Design the striker on the side of a swinging crank arm that meets a buffer at either end of its travel. It sits on the arm's flat outer face, centred 310 mm from the crank's axis, where the arm is 91 mm wide. The buffers are 50 mm across, steel faced, with their axes 30 mm out from that face. Contact is due 25 mm either side of the arm's centre line. One buffer is then square to the striker's path; the other stands vertical, 286 to 336 mm from the axis, while the arm lies 4° below horizontal. A stalled drive presses with 24 kN, at its peak torque. A fixed plate stands 59 mm from the arm's face. 120 a year are required.

Contact 25 mm either side of the centre line calls for a striker 50 mm thick in the direction of motion, so 50 mm square bar in S235 fits as rolled. It is sawn to 40 mm and welded to the arm by its end. The arm is 91 mm wide there, which leaves about 20 mm beside the bar. The fillet runs all round but its legs must not exceed 5 mm, since the buffers' rims stand only 5 mm off the arm's face and would meet a larger one before the bar.

The 40 mm reach carries it 10 mm past the buffers' axes and leaves 19 mm to the fixed plate. With the force taken on the axis, 30 mm out, the bar bends with 24,000 × 30 / (50³ / 6) = 35 MPa. The 5 mm fillet, 3.5 mm in the throat, takes 24,000 × 30 / (3333 × 3.5) = 62 MPa in bending and 24,000 / (2 × 50 × 3.5) = 69 MPa in shear, together 92 MPa, where about 200 MPa is allowed on S235.

At the square buffer its side lands flat. At the vertical one the 4° slope brings the outer edge down first, 332 mm out from the axis, which is still on the buffer's steel face. No machining is needed.

CAD program (FreeCAD, mm):

```python
"""Crank lug, drawn about the middle of the bar: x runs along the arm, z out from it, and the arm's face lies at z = -20."""

import FreeCAD as App
import Part
from FreeCAD import Vector

CRANK_LUG = (50, 50, 40)

w, h, length = CRANK_LUG

result = Part.makeBox(w, h, length, Vector(-w / 2, -h / 2, -length / 2))
Part.show(result)
```
